This floor separates the dry switchgear room of an outdoor charging post from its wet foot. Its underside is 268 mm above ground. Origin: the post's axis, x right, y back, mm.

The walls' inner faces are at x = ±128.2, y = -113.2 and y = 98.5, with 1.5 corner radii. A door frame at the front occupies x = ±108.7 back to y = -98.5, with 3 radii at its back corners.

An installer standing at the front must tighten four anchor nuts in the foot, at x = ±77.25, y = ±57.25, with a straight socket spanner that needs 15 round each axis. He must also reach in with one hand, left of centre, to tie up cables.

Afterwards two removable plates close the floor on 3 mm foam squeezed to 2, which pushes back at 30 kPa. They are held by M5 blind weld nuts with 6.2 spigots and 12 flanges, which are welded to the floor's underside all round. The cables' pull is taken elsewhere. IP54, -30 to +50 °C, 2,000 a year.

Two openings do the work: a hand hole 120 x 146 mm on the left and a slot 32 x 146 mm on the right. Each uncovers two anchors and clears the spanner by at least 0.75 mm. The 34 mm strip left between them carries the inner screws of both cover plates; one large opening would leave nowhere for those.

Eight 6.4 mm holes locate the blind nuts, 8 mm outside the openings' edges and 110 mm apart from front to back. The plates squeeze about 13,400 mm² of foam, which pushes with 13,400 x 0.03 = 400 N, or 50 N a screw. Because the nuts are blind and their flanges are welded all round, no screw hole lets damp through.

The shelf is flat 2 mm DC01, laser cut, with no folds. Its outline follows the walls, with corners of 1.7 mm radius to clear their bends, and is notched round the door frame. That lets it be seal-welded along its whole edge. It is coated with the body after welding.

The model, in CadQuery:

```python
"""Gland shelf. Seal-welded to the walls and round the door frame's sill."""

from math import atan, cos, degrees, radians, tan
import cadquery as cq

HEIGHT = 1275
FOOT_W, FOOT_D = 240, 200
TOP_W, TOP_D = 332, 270
SHEET = 1.5  # skin, door and brackets; every bend's inner radius is one thickness
PLATE = 2  # shelf, gland plate and chassis
SHELF_Z = 268  # underside of the dry room's floor
SHELF_OPENINGS, SHELF_OPENING_L = ((-93, 27), (61, 93)), 146  # x of a hand hole and a slot; a socket spanner has 15 round each anchor's axis
FLARE = degrees(atan((TOP_W - FOOT_W) / 2 / HEIGHT))
LEAN = degrees(atan((TOP_D - FOOT_D) / HEIGHT))
BACK_Y = FOOT_D / 2
STILE = 22.5  # from the body's edge to the doorway
FRAME_DEPTH = 16.2  # to the frame's back, the cam lock's grip
GLAND_LAP = 16
GLAND_SCREW_PITCH = 110
CLINCH = {4: (5.4, 7.9), 5: (6.4, 8.7)}  # hole and body of a self-clinching nut, by thread; the shelf's blind weld nuts take the same hole


def slope(length, angle):
    return abs(length) * tan(radians(angle))


def shelf_opening(xs):
    return oblong(xs, (-SHELF_OPENING_L / 2, SHELF_OPENING_L / 2), 8)


def gland_screws(*openings):
    return [(x, side * GLAND_SCREW_PITCH / 2) for left, right in openings for side in (-1, 1) for x in (left - GLAND_LAP / 2, right + GLAND_LAP / 2)]


def oblong(xs, ys, radius):
    return (
        cq.Workplane("XY")
        .center((xs[0] + xs[1]) / 2, (ys[0] + ys[1]) / 2)
        .rect(xs[1] - xs[0], ys[1] - ys[0])
        .extrude(PLATE)
        .edges("|Z")
        .fillet(radius)
    )


def inside_at(z):
    """The room inside the skin at that height."""
    half = FOOT_W / 2 + slope(z, FLARE) - SHEET
    return oblong((-half, half), (SHEET - FOOT_D / 2 - slope(z, LEAN), BACK_Y - SHEET), SHEET + 0.2)


frame_half = FOOT_W / 2 + slope(SHELF_Z + PLATE, FLARE) - STILE + SHEET
frame_back = FRAME_DEPTH / cos(radians(LEAN)) - FOOT_D / 2 - slope(SHELF_Z, LEAN)

shelf = inside_at(SHELF_Z).cut(oblong((-frame_half, frame_half), (-FOOT_D, frame_back), 2 * SHEET))
for xs in SHELF_OPENINGS:
    shelf = shelf.cut(shelf_opening(xs))
screw_holes = (
    cq.Workplane("XY")
    .pushPoints(gland_screws(*SHELF_OPENINGS))
    .circle(CLINCH[5][0] / 2)
    .extrude(PLATE)
)
shelf = shelf.cut(screw_holes)

result = shelf
```
